One pole of a small stepper motor is magnetised by this winding, which must give at least 70 ampere-turns at 3 A and stay under 0.28 ohm at 20 °C. Taking the motor's axis and the middle of the stator's length as datum, the insulated pole is 7.5 mm wide and 56 mm long, the room along it runs from 19 to 24 mm, and the next pole, with an equal winding, stands at 45°; a winding needle must still pass between the two. Its ends go to two 0.8 mm pins at 24 mm from the axis, 8 mm to either side of the pole, free from 29.8 mm up to the underside of a connection board at 32.2 mm, at temperatures up to 130 °C; 800,000 are wound a year.

Room along the pole is 5 mm, which takes seven rows of 0.56 mm copper wire, 0.615 mm over its enamel, at a pitch of 0.63 mm. Four layers give nearly 26 turns, or 77 ampere-turns at 3 A. A mean turn is about 135 mm, so 3.5 m of wire with 0.246 mm² of copper comes to 0.25 ohm.

The layers build up 2.5 mm on each flank. Next to an equal coil at 45° that leaves about 3 mm at the inner edge for the needle; a fifth layer on both would cut it by about 1.2 mm.

It is needle-wound straight onto the pole, tight against the insulation, since any slack would hold heat in. The wire starts with two turns round one pin, runs down beside the pole, is laid in helical layers, and finishes with two turns round the other pin. Both wraps reach 31.7 mm, 0.5 mm short of the board. Solderable enamel lets both wraps be soldered without stripping.

CAD program (FreeCAD, mm):

```python
"""Coil."""

import math

import FreeCAD as App
import Part
from FreeCAD import Vector

LENGTH = 76
CAP = 11  # each cap, from its outer face to the stack
STACK = LENGTH - 2 * CAP
POLE_W = 7
WALL = 1
LIP_BORE = 36
LIP_W = 1
RIM_H = 2.8
PIN_D = 0.8
PIN_X, PIN_Y = 24, 8  # on each side of the pole on +x, for its coil's start and finish
WIRE, LAY = 0.615, 0.63  # 0.56 copper with its enamel, and the pitch that it is laid at
LAYERS, ROWS, WRAPS = 4, 7, 2
COIL_R, COIL_W, COIL_L, COIL_CORNER = LIP_BORE / 2 + LIP_W, POLE_W + 0.5, STACK + 2 * WALL, 0.3  # inside of the winding
WRAP_R, WRAP_Z = (PIN_D + LAY) / 2, STACK / 2 + RIM_H + LAY / 2  # round a pin


def winding():
    """Layer and row of each straight of wire, in helical layers; the start lies beside them."""
    rows = [n / 4 for n in range(4 * ROWS - 3)]
    runs = [(0, ROWS - n / 4) for n in range(4 * ROWS + 1)]
    for layer in range(1, LAYERS):
        runs += [(layer, row) for row in (rows if layer % 2 else reversed(rows))]
    return runs[:-1]


def wire_path():
    """Place, heading and side of the wire's first bend, and its moves from pin to pin: feed, twist, radius, quarter turns, pitch."""
    runs, corner, x = winding(), COIL_CORNER + LAY / 2, PIN_X - WRAP_R
    start, finish = (Vector(COIL_R + (row + 0.5) * LAY, COIL_W / 2 + (layer + 0.5) * LAY, 0) for layer, row in (runs[0], runs[-1]))
    straights, tail = (COIL_L - 2 * COIL_CORNER, COIL_W - 2 * COIL_CORNER), WRAP_Z - corner + COIL_L / 2 - COIL_CORNER
    moves = [(0, 0, WRAP_R, 4 * WRAPS, LAY), (PIN_Y - start.y - corner, 90, corner, 1, 4 * (x - start.x))]
    for n, ((layer, row), (next_layer, next_row)) in enumerate(zip(runs, runs[1:])):
        feed, twist = (straights[n % 2] + (next_layer - layer) * LAY, 0) if n else (tail, 180)
        moves.append((feed, twist, corner + layer * LAY, 1, 4 * (next_row - row) * LAY))
    moves += [(tail, 180, corner, 1, 4 * (finish.x - x)), (PIN_Y - finish.y - corner, -90, WRAP_R, 4 * WRAPS, -LAY)]
    return Vector(x, -PIN_Y, WRAP_Z + WRAPS * LAY), Vector(0, 1, 0), Vector(1, 0, 0), moves


at, way, bend, moves = wire_path()
profile = Part.Wire([Part.makeCircle(WIRE / 2, at, way)])
edges = []
for feed, twist, radius, quarters, pitch in moves:
    if feed:
        end = at + way * feed
        edges.append(Part.LineSegment(at, end).toShape())
        at = end
    angle = math.radians(twist)
    bend = bend * math.cos(angle) + way.cross(bend) * math.sin(angle)
    for _ in range(quarters):
        end = at + (way + bend) * radius + way.cross(bend) * (pitch / 4)
        curve = Part.BezierCurve()
        curve.setPoles([at, at + way * (0.55 * radius), end - bend * (0.55 * radius), end])
        edges.append(curve.toShape())
        at, way, bend = end, bend, way * -1

path = Part.Wire(edges)
coil = path.makePipeShell([profile], True, False)

result = coil
Part.show(result)
```
